The trowel of a plastering machine swings on two pivots, one near each end. At each, a rib joins pivot and trowel. Datum: the pivot's centre; forward is toward the wall.

- Trowel back: flat sheet, its rear face 26.5 mm forward, with flanges turned rearward 120 mm above and below. Welded.
- Pivot: a flanged plastic bush, 14 mm outside and 8 mm long in its seat, is pressed in.
- A 30 mm square tube runs behind the sheet between the two ribs, centred 55 mm below the pivot, and is welded to both.
- On one side only, a tilting link is held by an M6 screw 95 mm behind and 50 mm above the pivot. It pushes or pulls with 400 N, and its middle lies 10 mm inward of the rib's face.
- A fixed beam fills the space more than 78 mm behind the pivot, from 15 mm above it downward. The trowel tilts 6°.
- Wet mortar, constant vibration.
- 300 a year.

Pivot, sheet and tube meet the rib in one plane, and the link runs close beside it, so a flat plate can join them. I cut it from 6 mm S235. That gives the M6 screw six turns of thread and the bush most of its seat.

The front edge is straight for 212 mm between its rounded corners, to weld along most of the sheet between its flanges. Below the pivot the plate is deep enough to cover the square tube's end. From the pivot an arm rises rearward to the link's screw. Its underside slopes up, so that it passes over the fixed beam with about 11 mm to spare.

The link acts about 104 mm from the pivot: 400 N makes 42 N m. Near the pivot the arm is some 50 mm deep, so that gives only about 17 MPa. The link also pulls 13 mm to the side of the plate's middle, which makes 5.2 N m. If all of that bent the plate sideways, it would add 5200 / (50 x 6² / 6) = 17 MPa. The sum, about 34 MPa, is still low, which is what I want under vibration.

Both ends get the same piece; on one the arm is idle. The 14 mm seat is reamed and the M6 hole tapped after welding, since heat would pull them out of true. Against the wet mortar the welded trowel is painted, with seat and thread masked.

The model, in build123d:

```python
"""Trowel rib."""

from build123d import *

SKIN = 1.5
SHEET = 2
THICK = 6
PIVOT_BORE = 14  # seat of a flanged plastic bush
TROWEL_FACE = 30
TROWEL_BACK = TROWEL_FACE - SKIN - SHEET
TROWEL_ARM = (-95, 50)


def holes(d, *spots):
    """Holes in the sketch at hand."""
    with Locations(*spots):
        Circle(d / 2, mode=Mode.SUBTRACT)


def outline(radius, *corners, mode=Mode.ADD):
    """A polygon with rounded corners in the sketch at hand."""
    with BuildSketch(mode=Mode.PRIVATE) as shape:
        Polygon(*corners, align=None)
        if radius:
            fillet(shape.vertices(), radius)
    add(shape.sketch, mode=mode)


y, z = TROWEL_ARM
with BuildPart() as p:
    with BuildSketch(Plane.YZ):
        outline(4, (TROWEL_BACK, -110), (TROWEL_BACK, 110), (12, 110), (-8, z + 14), (y - 11, z + 11), (y - 11, z - 10), (-16, 8), (-10, -76), (12, -110))
        holes(PIVOT_BORE, (0, 0))
        holes(6, TROWEL_ARM)
    extrude(amount=THICK / 2, both=True)

result = p.part
```
